A laboratory turntable runs on a short vertical spindle. Its two bearings hang below the instrument's floor plate in this part.

- Bearings: 42 outside, 20 bore, 12 wide. The upper one's top face is level with the plate's underside; the lower one sits 29 mm below it, with a loose spacer between the outer rings.
- The plate has a 37 mm hole on the axis, so it covers the upper outer ring's edge.
- Around it are four M4 clamping positions at radius 33, at 45° to a pair of 3 mm pins that stand down at the same radius, opposite each other.
- A hand on the table's rim gives 13 N m of tilt, or 450 N on each bearing.
- Free space: radius 60, and 49 mm down to the casing's floor.
- 400 a year.

Both bearings must share one axis, so I turn their seat as a single bore in one chucking, from aluminium. The bore is 41.98 for a light press on the 42 mm rings, and 41 deep: exactly two bearings and the 17 mm between them. A lip of 18.5 mm inner radius closes the bottom. The floor plate closes the top, so the outer rings are held both ways without circlips.

The wall is 6 mm thick, ample for 450 N. A 6 mm flange of 39 mm radius takes the four M4 screws through 4.5 holes. The screws only clamp; position comes from the two pins. One enters a 3.02 hole and the other a slot 4 long and 3.02 wide that points at the first, so a small error in their spacing does not jam the housing. The mouth of the bore is chamfered to lead the rings in.

The part in FreeCAD (millimetres):

```python
"""Bearing housing, upright on its axis; z = 0 is the lower bearing's seat on the lip, and the floor plate's underside is at z = 41."""

import math
import FreeCAD as App
import Part
from FreeCAD import Vector

BEARING_W, BEARING_SPAN, LIP_R, HOUSING_SCREW_R = 12, 29, 18.5, 33
DOWEL_SLIP = 3.02
DOWEL_SLOT = (4, DOWEL_SLIP)  # the second dowel of a pair stands in a slot that points at the first
CLEAR = {2.5: 2.9, 3: 3.4, 4: 4.5, 5: 5.5}  # clearance holes


def polar(r, angle):
    return r * math.cos(math.radians(angle)), r * math.sin(math.radians(angle))


def bores(places, d, depth):
    """Holes, to be subtracted; each goes down from its place."""
    return [Part.makeCylinder(d / 2, depth, Vector(x, y, z - depth)) for x, y, z in places]


def turned(*profile):
    """A round piece from its profile of (radius, z)."""
    points = [Vector(r, 0, z) for r, z in profile]
    face = Part.Face(Part.makePolygon(points + points[:1]))
    return face.revolve(Vector(0, 0, 0), Vector(0, 0, 1), 360)


def slot(x, y, z, length, width, depth):
    """A slot along x, to be subtracted; it goes down from its place."""
    r = width / 2
    c = length / 2 - r
    a, b = Vector(x - c, y - r, z), Vector(x + c, y - r, z)
    d, e = Vector(x + c, y + r, z), Vector(x - c, y + r, z)
    wire = Part.Wire([
        Part.LineSegment(a, b).toShape(),
        Part.Arc(b, Vector(x + c + r, y, z), d).toShape(),
        Part.LineSegment(d, e).toShape(),
        Part.Arc(e, Vector(x - c - r, y, z), a).toShape(),
    ])
    return Part.Face(wire).extrude(Vector(0, 0, -depth))


HOUSING_SCREWS = [polar(HOUSING_SCREW_R, 45 + 90 * k) for k in range(4)]
HOUSING_DOWELS = [(-HOUSING_SCREW_R, 0), (HOUSING_SCREW_R, 0)]
SHOULDER_Z = BEARING_SPAN + BEARING_W
BEARING_HOUSING = [(27, -3), (27, SHOULDER_Z - 6), (39, SHOULDER_Z - 6), (39, SHOULDER_Z),
                   (21.5, SHOULDER_Z), (20.99, SHOULDER_Z - 0.5), (20.99, 0), (LIP_R, 0), (LIP_R, -3)]  # seat for bearings 6004

housing = turned(*BEARING_HOUSING)
holes = bores([(x, y, SHOULDER_Z) for x, y in HOUSING_SCREWS], CLEAR[4], 6) + bores([(*HOUSING_DOWELS[0], SHOULDER_Z)], DOWEL_SLIP, 6)
holes.append(slot(*HOUSING_DOWELS[1], SHOULDER_Z, *DOWEL_SLOT, 6))

result = housing.cut(holes)
Part.show(result)
```
